The front window of a deep-sea camera is a glass dome with a flange. This part holds it on the housing and guards it against knocks. Measure z forward from the housing's front face.

- Housing ring: 250 mm outside and 20 mm thick, with six 6.6 mm holes on a 226 mm circle for screws from behind.
- Glass flange: 200 mm across, from z = 2.4 to 42.4, flat on its front outside 168 mm diameter. The dome's crown reaches z = 65.4.
- A soft gasket, 178 to 200 mm across, lies on that flat. It must be squeezed from 2 to 1.6 mm, so that the glass seals before the sea presses it home. That takes about 20 kN.
- The glass may touch no metal of this part.
- The camera tilts about an axis 85 mm behind the front face; stay within 200 mm of it.
- Sea water, 2,500 m. One a year.

At depth the sea holds the glass, so this ring works hardest at the surface, where it must squeeze the gasket by the right amount. It seats metal to metal on the housing, and its inner lip stands at z = 44. That leaves exactly 1.6 mm over the flange, however hard the screws are tightened.

Six M6 threads, 14 mm deep, take about 3.3 kN each. They are blind and open to the rear, so the front stays smooth. The bore is 200.6 mm, 0.3 mm clear of the glass all round when the glass sits central, and the lip opens to 176 mm, outside the dome. But nothing in the hood centres the glass: bare, and 0.3 mm to one side, it touches the bore. So before the hood goes on, one turn of 0.1 mm polyester tape goes round the flange's edge, short of both its faces; it keeps glass and metal apart and leaves 0.2 mm all round.

The hood runs on to z = 76, 10.6 mm beyond the crown, so a flat obstacle meets metal first. Its mouth flares outward to keep the view open. The outside follows the housing's 250 mm and then rounds inward, which keeps its farthest point 190 mm from the tilt axis. It is turned in two chuckings from thick 6061-T6 tube, which wastes less than solid bar, and is then anodised.

CAD program (CadQuery, mm):

```python
"""Camera hood."""

import math
import cadquery as cq

PITCH = {3: 0.5, 4: 0.7, 5: 0.8, 6: 1, 8: 1.25, 10: 1.5, 12: 1.75, 14: 2, 16: 2, 20: 2.5}
FACE_GROOVE_H = 2.4
GASKET_GAP = 1.6
CAMERA_RING = 250
CAMERA_SCREWS = 226


def core_size(d):
    return round((d - PITCH[d]) * 10 + 0.01) / 10


def tap(d, depth):
    """Blind tapped hole: the thread, and the core hole with its point beyond it."""
    core, floor = core_size(d) / 2, depth + math.ceil(2 * PITCH[d])
    return (
        cq.Workplane("XZ")
        .polyline([(0, 0), (0, floor + 0.6 * core), (core, floor), (core, depth), (d / 2, depth), (d / 2, 0)])
        .close()
        .revolve(360, (0, 0, 0), (0, 1, 0))
    )


PORT_GLASS_D = 200  # one turn of 0.1 tape round its edge, not drawn, keeps it off the bore
PORT_GLASS_T = 40
HOOD_LIP = FACE_GROOVE_H + PORT_GLASS_T + GASKET_GAP
CAMERA_HOOD = [
    (PORT_GLASS_D / 2 + 0.3, 0),
    (CAMERA_RING / 2, 0),
    (CAMERA_RING / 2, 58),
    (100, 76),
    (96, 76),
    (88, HOOD_LIP + 5),
    (88, HOOD_LIP),
    (PORT_GLASS_D / 2 + 0.3, HOOD_LIP),
]

hood = (
    cq.Workplane("XZ")
    .polyline(CAMERA_HOOD)
    .close()
    .revolve(360, (0, 0, 0), (0, 1, 0))
    .edges("%CIRCLE")
    .edges(">>Z[-2]")  # outer shoulder
    .fillet(30)
    .faces("<Z")
    .edges()
    .chamfer(1)
)

screw_hole = tap(6, 14).val()
screw_holes = (
    cq.Workplane("XY")
    .polarArray(CAMERA_SCREWS / 2, 30, 360, 6)
    .eachpoint(lambda loc: screw_hole.moved(loc))
)

result = hood.cut(screw_holes)
```
